This part joins a steam trap's bucket to its pilot valve, through a guide that closes the room under a piston. 1,000 a year.

Zero is the guide's upper face, on which the part rests; it rises 13 mm.

- Guide: 6 mm H7, 11 mm long, with a 0.5 mm countersink on top. The part is inserted from above.
- Gap in the guide: under 1 mm² at rest, at least 4 mm² from 4 mm of lift.
- Pilot: loose head 10 mm across and 3 mm high, underside at 17 mm.
- Cap over the pilot: 18 mm bore, lower edge at 7 mm, inner roof at 20.3 mm; a 4 mm cross pin at 12.5 mm.
- Piston bore round it: 30 mm.
- Bucket joint: 2.5 mm cross pin at 30.5 mm below zero, in a 7 mm blind bore that ends at 36 mm below.
- Pull: up to 430 N, a million times a year.
- Line pressure on the stem's section works against the bucket.
- Water at 185 °C.

The guide's gap must be shut at rest and open later, so the stem has two diameters there. Its main length is 5.5 mm, which leaves 4.5 mm² and little section for line pressure. Just under the shoulder a 5.95 mm spool, 4 mm long with its taper, cuts the gap to 0.5 mm². It has left the guide at 4 mm of lift.

The lowest 9 mm are 5.9 mm thick, which still passes the guide. Beside the 2.8 mm pin hole this leaves 11.5 mm², so 430 N gives 37 MPa. At full lift the thick end stays 1.5 mm below the guide.

A 25 mm shoulder, 7 mm high, rests on the guide and carries the cap. The 17.9 mm peg above it has an 11 mm nest for the pilot's head.

The part is turned from 420 stainless, cross-drilled, hardened to 45 HRC, and ground on the spool.

CAD program (CadQuery, mm):

```python
"""Connector."""

import cadquery as cq

EDGE = 0.5
PILOT_LIFT = 4
CLOSE_FIT = 0.05  # at piston and spool: together they leak less than the pilot drains of flashing condensate
PILOT_HEAD = 3
STEM_D, STEM_L = 5.5, 35  # slim, since line pressure on the stem works against the bucket once the pilot vents
GUIDE_D = 6  # the gap round the stem refills the room under the piston as the trap shuts
SPOOL_D, SPOOL_L = GUIDE_D - CLOSE_FIT, PILOT_LIFT  # a land that plugs this gap while the bucket is down, and has left the guide when the pilot seats
SHOULDER_D, SHOULDER_FOOT, SHOULDER_H, PEG_D, PEG_H = 25, 21, 7, 17.9, 13
NEST_D, NEST_H = 11, PILOT_HEAD
CAP_PIN_D = 4
CAP_PIN_Z = 5.5
EYE_PIN_HOLE = 2.8
STEM_EYE = 4.5
STEM_END_D, STEM_END_L = GUIDE_D - 0.1, 2 * STEM_EYE  # sound cheeks beside the pin; this end passes the guide at assembly and stays below it in use


def turned(*points):
    """A half section (r, z), revolved about z."""
    return cq.Workplane("XZ").polyline(points).close().revolve(360, (0, 0), (0, 1))


part = (
    cq.Workplane("XY")
    .circle(SHOULDER_D / 2)
    .extrude(SHOULDER_H)
    .faces("<Z")
    .edges()
    .chamfer((SHOULDER_D - SHOULDER_FOOT) / 2)
)
part = part.union(cq.Workplane("XY").circle(PEG_D / 2).extrude(SHOULDER_H + PEG_H))
part = part.union(cq.Workplane("XY").circle(STEM_D / 2).extrude(-STEM_L))
part = part.union(
    turned((0, 0), (STEM_END_D / 2, 0), (STEM_END_D / 2, STEM_END_L), (STEM_D / 2, STEM_END_L + EDGE), (0, STEM_END_L + EDGE))
    .translate((0, 0, -STEM_L))
)
part = part.faces("<Z or >Z").edges().chamfer(EDGE)
part = part.union(
    turned((0, 0), (SPOOL_D / 2, 0), (SPOOL_D / 2, EDGE - SPOOL_L), (STEM_D / 2, -SPOOL_L), (0, -SPOOL_L))
)  # spool; its taper leads it into the guide
part = part.faces(">Z").workplane(origin=(0, 0, 0)).hole(NEST_D, NEST_H)
for z, d in ((SHOULDER_H + CAP_PIN_Z, CAP_PIN_D), (STEM_EYE - STEM_L, EYE_PIN_HOLE)):
    part = part.cut(cq.Workplane("XZ", origin=(0, 0, z)).circle(d / 2).extrude(SHOULDER_D / 2, both=True))

result = part
```
